- Purpose: the brake disc that parks the turning tool of a lifting manipulator when the air is off. At least 80 Nm is needed.
- It is fixed under a bearing housing with a 74 mm spigot, 7 mm long, and a 96 mm face above it. Six M4 threads lie on an 86 mm circle.
- The caliper takes a disc 7 mm thick and leaves 1 mm free on each face when released. It presses with 2 kN; friction is 0.4.
- Its pads are 18 mm wide radially and 44 mm long, and lie 1 mm inside the disc's edge.
- An upright plate on the turning tool passes 75 mm from the axis.
- Indoors, dusty; 100 a year.

The passing plate allows a radius of less than 75 mm. I take 70 mm, which leaves 5 mm. The pads then work at a mean radius of 60 mm, and the torque is 2 x 2,000 x 0.4 x 0.060 = 96 Nm.

With only 1 mm free on each face, the disc has to run true. It is laser cut from 8 mm S355 and ground on both faces to 7 mm. The ring the pads use stays free of coating; the rest is zinc plated.

The bore is 74.3 mm, an easy fit on the spigot. Six M4 countersunk screws enter from below. Their heads end 47.5 mm from the axis and the pads begin at 51 mm, so nothing stands in the pads' way. At full torque each screw's share is 96 / 0.043 / 6 = 370 N. The pads grip on one side only, so their pull of 2 x 2,000 x 0.4 = 1,600 N also pushes the disc sideways, which adds 1,600 / 6 = 270 N. The screw nearest the pads thus carries 640 N, or 73 N/mm² on the 8.8 mm² of an M4, which is little for it.

CAD program (FreeCAD, mm):

```python
"""Swivel disc."""

import FreeCAD as App
import Part
from FreeCAD import Vector
from math import cos, radians, sin

DISC_T = 7
SWIVEL_DISC_D = 140
SWIVEL_DISC_PCD = 86
SWIVEL_SPIGOT = 74
Z = Vector(0, 0, 1)


def polar(r, angle, z=0):
    return Vector(r * cos(radians(angle)), r * sin(radians(angle)), z)


def circle_of(pcd, count, start=0):
    return [polar(pcd / 2, start + 360 * k / count) for k in range(count)]


def countersunk(shape, d, way, length, points):
    """Clearance holes for ISO 10642 screws of size d, sunk from the face at the points."""
    hole_r = 0.55 * d
    sink_r = 1.12 * d
    for point in points:
        shape = shape.cut(Part.makeCylinder(hole_r, length, point, way))
        shape = shape.cut(Part.makeCone(sink_r, hole_r, sink_r - hole_r, point, way))
    return shape


def make_swivel_disc():
    piece = Part.makeCylinder(SWIVEL_DISC_D / 2, DISC_T)
    piece = piece.cut(Part.makeCylinder((SWIVEL_SPIGOT + 0.3) / 2, DISC_T))
    return countersunk(piece, 4, Z, DISC_T, circle_of(SWIVEL_DISC_PCD, 6))


result = make_swivel_disc()
Part.show(result)
```
